Last part of a robot arm, between wrist and tool. Datum: the wrist's output face, z = 0.

- Wrist: 90 mm across, with a 73 mm pilot 2.5 mm high. Ten M3 screws on a 79 mm circle at 30° steps, none at 0° and 180°.
- Tool face at z = 30.5, to ISO 9409-1-50-4-M6: 63 mm spigot, 31.5 mm H7 recess, four M6 on a 50 mm circle at 45°, 6 mm H7 pin hole at 0°.
- A round circuit board, 66 mm across and 1.6 mm thick, goes inside. It has M3 holes on a 54 mm circle at 90°, 180° and 270°, a plug at 0°, and bare tracks on the side that faces the tool.
- Leads arrive through the wrist's centre and need room to loop. They come out of a boss that stands beyond the pilot: 31 mm across up to z = 4.4, then 19 mm across up to z = 8.
- An M8 panel socket points sideways at 0°. Its hexagon is 10 mm across flats and 2.5 mm high.
- Up to 130 N m in a stop. IP54. 3,000 a year.

Pilots on both faces must run true to each other, so the part is turned from a 6061-T6 slug, then milled.

The wrist's side is hollowed to 71 mm across, which gives the leads room to loop in front of the board. The board lies at z = 16.5 on four pads, 6 mm across: one under each screw and one just outside the plug, so that the board bends less when the plug is pushed in. Around them the metal is milled 0.8 mm deeper, so the tracks can't touch it.

The M6 threads are 9 mm deep and blind; at least 1.1 mm of metal remains round the drill's end, so no water gets in that way. Between the recess and the hollow behind it 5 mm remain.

The socket's M8 hole lies at 0°, where the screw circle has a gap. A flat 42 mm from the axis seats it, and runs right across. It is 16 mm wide and 3 mm deep, so the socket is tightened from outside with a deep 10 mm socket spanner, about 14 mm across; an open spanner, about 22 mm across its jaws, doesn't go in.

The model, in FreeCAD:

```python
"""Tool flange. The face is ISO 9409-1-50-4-M6."""

import math
import FreeCAD as App
import Part
from FreeCAD import Vector

TOOL_LENGTH = 92.2
PITCH = {3: 0.5, 6: 1}
TAP_DEPTH = {3: 7.5}
DRILL_POINT = 140
LEAD = 0.5  # lead-in chamfer
PILOT_DEPTH = 3


class SMALL:
    """A joint module. Its z runs from the output face to the lid; the side branch points along +x."""

    r = 45  # barrel and branch
    a = 61.7  # output face to the branch's axis
    seam_m = 3
    seam_r = 39.5
    seam_angles = (30, 60, 90, 120, 150, 210, 240, 270, 300, 330)
    pilot_r = 36.5


FOUR = (45, 135, 225, 315)
TOOL_H = TOOL_LENGTH - SMALL.a
ISO_SPIGOT, ISO_STEP, ISO_RECESS, ISO_DEPTH, ISO_R, ISO_M, ISO_THREAD, ISO_PIN = 63, 6.5, 31.5, 6, 25, 6, 9, 6  # ISO 9409-1-50-4-M6
TOOL_LEDGE = 16.5
TOOL_SCREW_R = 27
TOOL_SCREW_ANGLES = (90, 180, 270)
TOOL_TAP = 6
TOOL_PAD, TOOL_PAD_H, TOOL_RELIEF_R = 6, 0.8, 34.5  # the board lies on pads, so that its tracks and vias stay off the metal
TOOL_PAD_ANGLES = (0, *TOOL_SCREW_ANGLES)
SOCKET_Z = 9.5
SOCKET_FACE = 42
SOCKET_M = 8
SOCKET_FLAT = 16

ORIGIN, X, Z = Vector(0, 0, 0), Vector(1, 0, 0), Vector(0, 0, 1)


def tan(degrees):
    return math.tan(math.radians(degrees))


def circle_of(r, angles, z=0):
    return [Vector(r * math.cos(math.radians(a)), r * math.sin(math.radians(a)), z) for a in angles]


def section(*corners):
    """Half the section of a round piece, as (radius, z). A corner's third number is its chamfer, or its radius if negative."""
    edges, ends = [], []
    for before, here, after in zip(corners[-1:] + corners[:-1], corners, corners[1:] + corners[:1]):
        at, size = Vector(here[0], 0, here[1]), here[2] if len(here) > 2 else 0
        if size == 0:
            ends.append((at, at))
            continue
        u = (Vector(before[0], 0, before[1]) - at).normalize()
        v = (Vector(after[0], 0, after[1]) - at).normalize()
        if size > 0:
            p, q = at + u * size, at + v * size
            edges.append(Part.LineSegment(p, q).toShape())
        else:
            radius, half = -size, u.getAngle(v) / 2
            p, q = at + u * (radius / math.tan(half)), at + v * (radius / math.tan(half))
            middle = at + (u + v).normalize() * (radius / math.sin(half) - radius)
            edges.append(Part.Arc(p, middle, q).toShape())
        ends.append((p, q))
    for start, end in zip(ends, ends[1:] + ends[:1]):
        edges.append(Part.LineSegment(start[1], end[0]).toShape())
    return Part.Face(Part.Wire(Part.sortEdges(edges)[0]))


def drill_depth(m, depth):
    return depth + 2 * PITCH[m]


def tapped(m, depth=None):
    """A blind thread down from z = 0, with its tap drill."""
    depth, core = depth or TAP_DEPTH[m], (m - PITCH[m]) / 2
    floor = drill_depth(m, depth)
    return section((0, 0), (m / 2, 0), (m / 2, -depth), (core, -depth), (core, -floor),
                   (0, -floor - core / tan(DRILL_POINT / 2))).revolve(ORIGIN, Z, 360)


def reamed(d, depth, run_on=1):
    """A blind pin hole down from z = 0; the drill goes a little further."""
    core, floor = (d - 0.2) / 2, depth + run_on
    return section((0, 0), (d / 2, 0), (d / 2, -depth), (core, -depth), (core, -floor),
                   (0, -floor - core / tan(DRILL_POINT / 2))).revolve(ORIGIN, Z, 360)


def flipped(shape):
    return shape.rotated(ORIGIN, X, 180)


def tool_flange_blank():
    j, step = SMALL, TOOL_H - ISO_STEP
    return section((0, TOOL_LEDGE + 3), (TOOL_SCREW_R - 6, TOOL_LEDGE + 3), (TOOL_SCREW_R - 3.5, TOOL_LEDGE), (j.pilot_r - 1, TOOL_LEDGE, -1), (j.pilot_r - 1, PILOT_DEPTH), (j.pilot_r, PILOT_DEPTH),
                   (j.pilot_r, 0, LEAD), (j.r, 0, 0.4), (j.r, step, 2), (ISO_SPIGOT / 2, step), (ISO_SPIGOT / 2, TOOL_H, 1), (ISO_RECESS / 2, TOOL_H, LEAD),
                   (ISO_RECESS / 2, TOOL_H - ISO_DEPTH), (0, TOOL_H - ISO_DEPTH)).revolve(ORIGIN, Z, 360)


j = SMALL
flange = tool_flange_blank()

relief = Part.makeCylinder(TOOL_RELIEF_R, TOOL_PAD_H, Vector(0, 0, TOOL_LEDGE))
for p in circle_of(TOOL_SCREW_R, TOOL_PAD_ANGLES, TOOL_LEDGE):
    relief = relief.cut(Part.makeCylinder(TOOL_PAD / 2, TOOL_PAD_H, p))
flange = flange.cut(relief)

for p in circle_of(ISO_R, FOUR, TOOL_H):
    flange = flange.cut(tapped(ISO_M, ISO_THREAD).translated(p))
flange = flange.cut(reamed(ISO_PIN, ISO_DEPTH).translated(Vector(ISO_R, 0, TOOL_H)))
for p in circle_of(ISO_R, (0, *FOUR), TOOL_H - LEAD):
    flange = flange.cut(Part.makeCone(ISO_M / 2, ISO_M / 2 + LEAD, LEAD, p))
for p in circle_of(j.seam_r, j.seam_angles):
    flange = flange.cut(flipped(tapped(j.seam_m)).translated(p))
for p in circle_of(TOOL_SCREW_R, TOOL_SCREW_ANGLES, TOOL_LEDGE):
    flange = flange.cut(flipped(tapped(3, TOOL_TAP)).translated(p))

# a flat right across, wide enough for a socket spanner but not for an open one
flange = flange.cut(Part.makeBox(10, j.r, SOCKET_FLAT, Vector(SOCKET_FACE, -j.r / 2, SOCKET_Z - SOCKET_FLAT / 2)))
flange = flange.cut(Part.makeCylinder(SOCKET_M / 2, 10, Vector(SOCKET_FACE - 10, 0, SOCKET_Z), X))

result = flange.removeSplitter()
Part.show(result)
```
